- Pad at the end of a rotating key arm; it hooks under a beam of a lattice cell and so holds a walking robot down.
- Datum: the key's axis; z = 0 on the cell's outer face, negative into the cell.
- Seat on the key arm: flat at z = -4.9 mm, 18 mm wide, from 24 to 35 mm out, with two 1.3 mm pilot holes 27.5 mm out and 4.7 mm to either side.
- Beam: inner edge 33.3 mm from the axis. Its underside slopes at 15 degrees, from z = -3.2 at that edge to z = -3.8 at 35.5 mm.
- The pad swings in under the beam through 45 degrees. The key may stand up to 0.4 mm too high.
- Pull: up to 16 N.
- Dry indoor use; 72 a year.

A flat pad would bear on the sloping beam only at a point of its round edge. I cone the rim at 15 degrees to match the beam, with 0.2 mm of play when seated; under load it bears along a line 1.7 mm long. The rim's outer edge then enters 0.65 mm below the beam's inner edge, so a key that stands 0.4 mm high still slides under and draws itself in. No shims are needed.

The pad fills its seat, from 24 mm to a 35 mm radius, which puts 1.7 mm under the beam. It is 1.6 mm thick inside the cone. The tip's corners are rounded to 2 mm, since one of them leads as the key turns.

It is sintered in PA12, lying flat. Two countersunk 1.6 mm screws keep the top flush and let a worn pad be changed.

The model, in build123d:

```python
"""Key pad."""

import math
from build123d import *

PITCH = 101.6
NODE = PITCH / 2  # from a face's centre to its corners
BEAM = NODE / math.sqrt(2)  # from a face's centre to a beam's outer side
FACE_T = 3.8
BEAM_LAND = 0.4
SEAT_SLOPE = 15
CLEAR_16 = 1.8
SINK = 1.9  # head of a countersunk screw over its diameter
KEY_R = 35
KEY_W = 18
KEY_RIM = 4.9
PAD_IN, PAD_TOP, PAD_PLAY = 24, 3.3, 0.2
PAD_SCREWS = [(27.5, -4.7), (27.5, 4.7)]


def span(x0, x1, y0, y1, r=0):
    """A rectangle between its limits."""
    with BuildSketch(mode=Mode.PRIVATE) as sketch:
        with Locations(((x0 + x1) / 2, (y0 + y1) / 2)):
            RectangleRounded(abs(x1 - x0), abs(y1 - y0), r) if r else Rectangle(abs(x1 - x0), abs(y1 - y0))
    return sketch.sketch


def outline(points):
    """A polygon through its corners, facing +z."""
    area = sum(a[0] * b[1] - b[0] * a[1] for a, b in zip(points, points[1:] + points[:1]))
    return Face(Wire.make_polygon(points if area > 0 else points[::-1]))


def turning(profile):
    """A solid about z from its (r, z) corners."""
    return Solid.revolve(Plane.XZ * outline(profile), 360, Axis.Z)


def countersink(d, clear, depth):
    """The seat of a countersunk screw, down from z = 0."""
    return turning([(0, 0), (SINK * d / 2, 0), (clear / 2, (clear - SINK * d) / 2), (clear / 2, -depth), (0, -depth)])


def seat_z(r):
    """Height of the beam's sloping underside at the middle of its length, r from the key's axis."""
    return (BEAM - BEAM_LAND - r) * math.tan(math.radians(SEAT_SLOPE)) - FACE_T


# Its rim is coned like the beam's seat, and runs 1.7 in under it as the key turns. The rim enters 0.65 below the beam's edge:
# a key that stands up to 0.4 high draws itself in, its arms giving way, and needs no shim.
# The 16 N on a pad at full stretch put 29 MPa into the beam, and spread it by 0.2.
rim = seat_z(KEY_R) - PAD_PLAY
crest = KEY_R + (rim + PAD_TOP) / math.tan(math.radians(SEAT_SLOPE))
with BuildPart() as pad:
    with BuildSketch(Plane.XY.offset(-PAD_TOP)) as plan:
        add(span(PAD_IN, KEY_R + 1, -KEY_W / 2, KEY_W / 2))
        Circle(KEY_R, mode=Mode.INTERSECT)
        fillet(plan.vertices().group_by(Axis.X)[-1], 2)
    extrude(amount=PAD_TOP - KEY_RIM)
    add(turning([(crest, -PAD_TOP), (2 * KEY_R - crest, 2 * rim + PAD_TOP), (2 * KEY_R - crest, -PAD_TOP)]), mode=Mode.SUBTRACT)
    with Locations(*[(x, y, -PAD_TOP) for x, y in PAD_SCREWS]):
        add(countersink(1.6, CLEAR_16, KEY_RIM), mode=Mode.SUBTRACT)

result = pad.part
```
